One spray nozzle on our drone points sideways at the hedge and needs a mount on the left rear leg. There is already an M3 clamp screw there, with a flat plastic face under its head; use that as datum.

The nozzle is a bulkhead type, M16 x 1, with a 19 mm hexagon nut. It sprays parallel to the flat face. Its seat must be 22.5 mm from the screw along the jet, its axis 8 mm to one side and 43 mm out from the face. The clamp's round collar bulges up close beside the screw, on the side away from the jet. It meets the face in a straight line at 40° to the jet, 4 mm from the screw's centre, on the side away from the nozzle's axis. Users should be able to trim the jet's angle up and down. It weighs 24 g, but allow for a 20 N knock along the jet. It sits in pesticide. 5,000 a year.

Two flat faces at right angles, one on the clamp and one for the nozzle, make this a strip with a single bend. 304 stands up to the chemicals without a coating, and at 5,000 a year a die pierces and blanks it before the brake bends it.

The foot goes under the existing screw. Slackened, it is to turn about that screw to trim the jet, so no slot is needed. It reaches only 4.5 mm past the screw's centre, and the corner beside the collar is cut off.

A straight cut along the collar, 4 mm from the screw's centre, would have its ends 4.6 and 4.7 mm from it, and they would jam after the few degrees that play in the holes allows. So the cut is an arc of 3.7 mm radius about the screw's centre, 15° to each side of the point nearest the collar, with straight tangents from there to the foot's edges. The jet trims 15° up and down.

The upright is 25 mm wide, which seats the whole nut and leaves 4.3 mm round the 16.4 mm hole. A knock of 20 N at 43 mm makes 0.86 N m. The weakest place is the foot at the screw hole, where 11.1 mm of width remains: with 2 mm of thickness that is about 116 MPa, below yield. The bend has a 2 mm inside radius, equal to the thickness.

The model, in CadQuery:

```python
"""Nozzle bracket. Its foot lies on z = 0, with the screw at the origin; the jet leaves along +x."""

import cadquery as cq

NOZZLE_AT = (22.5, 8, 43)
NOZZLE_THREAD = 16
BRACKET_T, BRACKET_W, BRACKET_TOE = 2, 25, 4.5
TOE_R, TOE_TIP = 3.7, (-2.46, -2.93)  # the toe's arc about the screw, and where the tangents at its ends meet: 15 degrees of trim each way


def bracket_outline(end):
    """The bracket's strip as far as x = end; one corner of its toe is cut to turn beside the clamp's collar, with a tip still to be rounded."""
    near, far = (NOZZLE_AT[1] + s * BRACKET_W / 2 for s in (-1, 1))
    return [(0.9, near), (end, near), (end, far), (8, far), (-BRACKET_TOE, BRACKET_TOE), (-BRACKET_TOE, -0.02), TOE_TIP]


(reach, _, high), t = NOZZLE_AT, BRACKET_T
top = high + BRACKET_W / 2

side = (
    cq.Workplane("XZ")
    .polyline([(-BRACKET_TOE, 0), (reach + t, 0), (reach + t, top), (reach, top), (reach, t), (-BRACKET_TOE, t)])
    .close()
    .extrude(BRACKET_W, both=True)
    .edges(cq.selectors.NearestToPointSelector((reach + t, 0, 0)))
    .fillet(2 * t)
    .edges(cq.selectors.NearestToPointSelector((reach, 0, t)))
    .fillet(t)
)
plan = (
    cq.Workplane("XY")
    .polyline(bracket_outline(reach + 2 * t))
    .close()
    .extrude(top)
    .edges(cq.selectors.NearestToPointSelector((*TOE_TIP, top / 2)))
    .fillet(TOE_R)
)
screw_hole = cq.Workplane("XY").circle(3.2 / 2).extrude(t)
nozzle_hole = cq.Workplane("YZ", origin=NOZZLE_AT).circle((NOZZLE_THREAD + 0.4) / 2).extrude(t)

result = side.intersect(plan).cut(screw_hole).cut(nozzle_hole)
```
